- Two servos in an android's neck nod and tilt its head. This part sits on a servo's output and moves a pushrod.
- Datum: the servo's axis and the face of its horn.
- Horn: 20.5 mm across, four M2 threads on a 16 mm circle.
- Pushrod: it ends in an 8 mm ball, 9 mm long, bored for an M3 screw.
- At the head the rod pulls on a lever of 20 mm for nodding, or 26 mm for tilting.
- The nodding rod is 74 mm long between its balls and leans back 15° at rest. Its upper ball sits 24 mm to one side of the tilt axis, so tilting moves it too.
- The servo gives 1.4 N m continuously and 4.1 N m at peak.
- The head needs 1.6 N m to nod in its worst position. It nods ±20° and tilts ±15°.
- Both places take the same part: 40 a year.

The radius is the real choice. To give 1.6 N m at the 20 mm lever, it may be 1.4 × 20 / 1.6 = 17.5 mm at most. I take 15 mm, which gives 1.87 N m for nodding and 1.4 × 26/15 = 2.4 N m for tilting. The servo then swings only about 27° for either full movement alone, so the rod keeps a good angle.

Both together are too much for the nodding crank. Full forward nod with full tilt away from its rod lifts the upper ball by 20 × sin 20° × cos 15° + 24 × sin 15° = 12.8 mm. The ball is then 90.7 mm from the servo's axis, but crank and rod reach only 15 + 74 = 89 mm: 1.7 mm short. Even a 17.5 mm crank would end almost in line with its rod there, so I keep the 15 mm and ask the controller's programmer to limit nod and tilt together: the nodding crank stays within 28° of rest. Each movement then keeps its full range while the other is straight, and half the nod leaves half the tilt: 20 × sin 10° + 24 × sin 7.5° = 6.6 mm of lift, against 20 × sin 20° = 6.8 mm for a full nod alone.

The shape is two circles joined by tangents: 11 mm radius over the horn, 4.5 mm round the ball's screw. Peak force in the rod is 4.1 / 0.015 = 273 N with the crank square to it. At full forward nod only 15 × cos 43° = 11 mm of the crank counts, which makes it 4.1 / 0.011 = 373 N, still light work for 3.04 mm aluminium. The thickness is set by the M3 thread at the end, which gets six turns and needs no nut.

Four 2.2 mm holes fit the horn, and there is a 6 mm hole in the middle. All of it is laser-cut except the thread, which is tapped in a jig.

The model, in CadQuery:

```python
"""Neck crank."""

import math
import cadquery as cq

SHEET = 3.04


def lobe(r, x, end):
    """Two circles and what lies between their tangents: radius r at the origin, radius end at x on the x axis."""
    b = math.acos((r - end) / x)
    c, s = math.cos(b), math.sin(b)
    return (
        cq.Workplane("XY")
        .moveTo(r * c, r * s)
        .threePointArc((-r, 0), (r * c, -r * s))
        .lineTo(x + end * c, -end * s)
        .threePointArc((x + end, 0), (x + end * c, end * s))
        .close()
    )


HORN_CIRCLE = 16
CRANKS = {"Wrist crank": 26, "Neck crank": 15}  # radii; the short one gears the head's weight down
name = "Neck crank"

# The controller keeps the nodding crank within 28 degrees of rest: nod and tilt together could pull it straight with its rod
crank = (
    lobe(11, CRANKS[name], 4.5)
    .extrude(SHEET)
    .faces(">Z")
    .workplane(origin=(0, 0, SHEET))
    .hole(6)
    .faces(">Z")
    .workplane(origin=(0, 0, SHEET))
    .polarArray(HORN_CIRCLE / 2, 45, 360, 4)
    .hole(2.2)
    .faces(">Z")
    .workplane(origin=(0, 0, SHEET))
    .pushPoints([(CRANKS[name], 0)])
    .hole(3)
)

result = crank
```
